Where the wires of an industrial arm cross its elbow, they pass through a steel trunnion that turns with the forearm through 270°, and this part keeps them from chafing on it. The trunnion's bore is 44 mm across and 27 mm long; its outer end face is 69 mm across inside the chamfer and has four M4 screw heads on a 59 mm circle, in recesses that reach out to 66.5 mm. The bundle is about 10 mm thick and braided, and needs room to shift sideways as it winds; the part must stay put without screws, and 1,000 are made a year.

Braid will rub here for years, so I want a smooth, slippery surface without sharp edges. Acetal gives that, and the round shape turns from rod in one piece.

The tube is 44.1 mm outside for the 44 mm bore. That 0.1 mm of press is a strain of 0.23%, about 6 MPa in acetal, enough to hold a part that carries no load. A 40 mm bore leaves walls of 2 mm and plenty of room round a 10 mm bundle.

The sleeve is 30 mm long. Its 2 mm flange lies on the trunnion's end, so the tube comes out 1 mm beyond the far end and covers that steel edge too. The flange is 69 mm across, which hides all four screw recesses. Both mouths of the bore are chamfered, by 1.5 and 1 mm, and the tube's end has a 0.5 mm lead-in. The bundle comes in across the flange's rim from the side and rubs there as the sleeve turns, so a square corner would chafe the braid. The rim's outer edge is therefore rounded by 1 mm; the flange stays 69 mm across underneath and still hides the recesses.

CAD program (CadQuery, mm):

```python
"""Elbow sleeve."""

import cadquery as cq

LEAD = 0.5  # lead-in chamfers
SLEEVE = {"waist": (29, 33, 45, 79), "shoulder": (32, 36.1, 79, 34), "elbow": (40, 44.1, 69, 30), "roll": (16, 19, 34, 65), "bend": (22, 25.1, 44, 15)}
SLEEVE_FLANGE = 2
RIM_RADIUS = 1  # on the flange's outer edge, where the braid comes in across it


def turned(*outline_points):
    """Revolves an outline of (radius, z) about the z axis."""
    return cq.Workplane("XZ").polyline(outline_points).close().revolve(360, (0, 0), (0, 1))


def sleeve_outlines(joint):
    bore, tube, flange, length = (v / 2 for v in SLEEVE[joint])
    return ([(flange, 0), (flange, SLEEVE_FLANGE), (tube, SLEEVE_FLANGE), (tube, 2 * length - LEAD), (tube - LEAD, 2 * length)],
            [(bore + 1.5, 0), (bore, 1.5), (bore, 2 * length - 1), (bore + 1, 2 * length)])


joint = "elbow"

outside, inside = sleeve_outlines(joint)
tube = turned(*outside, *inside[::-1])
tube = tube.faces("<Z").edges(cq.selectors.RadiusNthSelector(-1)).fillet(RIM_RADIUS)

result = tube
```
